Design one plain bush that serves both the front wishbones and the brake pedal of a light cart, 400 a year.

- It goes into each end of a steel tube, bored 22 and 28 mm outside. Wishbone tubes are 143.1 long, the pedal's is 46.
- It turns on a clamped steel sleeve 16 mm outside, which is 149.5 or 52.4 long. Plates bear on the sleeve's ends.
- End play between the plates: 0.4 mm in all.
- Worst load, for seconds, in an emergency stop: 7 kN across and 3.5 kN along the axis.
- Motion: up to 20°, slow.
- No greasing; water, salt and grit are about.

Nobody will grease it and it stands in salt water, so the bush is acetal, which runs dry on steel and can't rust. At 400 a year it is turned from rod; a mould isn't worth its price.

Both sleeves are 6.4 mm longer than their tubes. A 3 mm flange at each end leaves the 0.4 of play. The flange is 28 across, flush with the tube, and takes the end thrust at 9 MPa.

The short tube sets the length: two bushes of 22 fit into 46. With the flange, about 24 mm bears on the sleeve, so 7 kN gives 7,000 / (16 x 24) = 18 MPa. That is acceptable for the seconds of a stop and such slow motion.

The outside is 22.08 for a light press fit, and the bore is 16.2 to leave running clearance. A 1 mm lead-in at the nose starts the bush in its tube, and the bore is chamfered at both ends.

The part in CadQuery (millimetres):

```python
"""Pivot bush."""

import cadquery as cq

PIVOT_D = 28
PIVOT_BORE = 22
SLEEVE_D = 16
BUSH_FLANGE = 3

BUSH_R, BUSH_BORE_R, BUSH_LENGTH = PIVOT_BORE / 2 + 0.04, SLEEVE_D / 2 + 0.1, 22
BUSH_PROFILE = [(BUSH_BORE_R, 0.5 - BUSH_LENGTH), (BUSH_BORE_R + 0.5, -BUSH_LENGTH), (BUSH_R - 0.6, -BUSH_LENGTH), (BUSH_R, 1 - BUSH_LENGTH), (BUSH_R, 0), (PIVOT_D / 2, 0), (PIVOT_D / 2, BUSH_FLANGE),
                (BUSH_BORE_R + 0.5, BUSH_FLANGE), (BUSH_BORE_R, BUSH_FLANGE - 0.5)]


def make_pivot_bush():
    return cq.Workplane("XZ").polyline(BUSH_PROFILE).close().revolve(360, (0, 0), (0, 1))


result = make_pivot_bush()
```
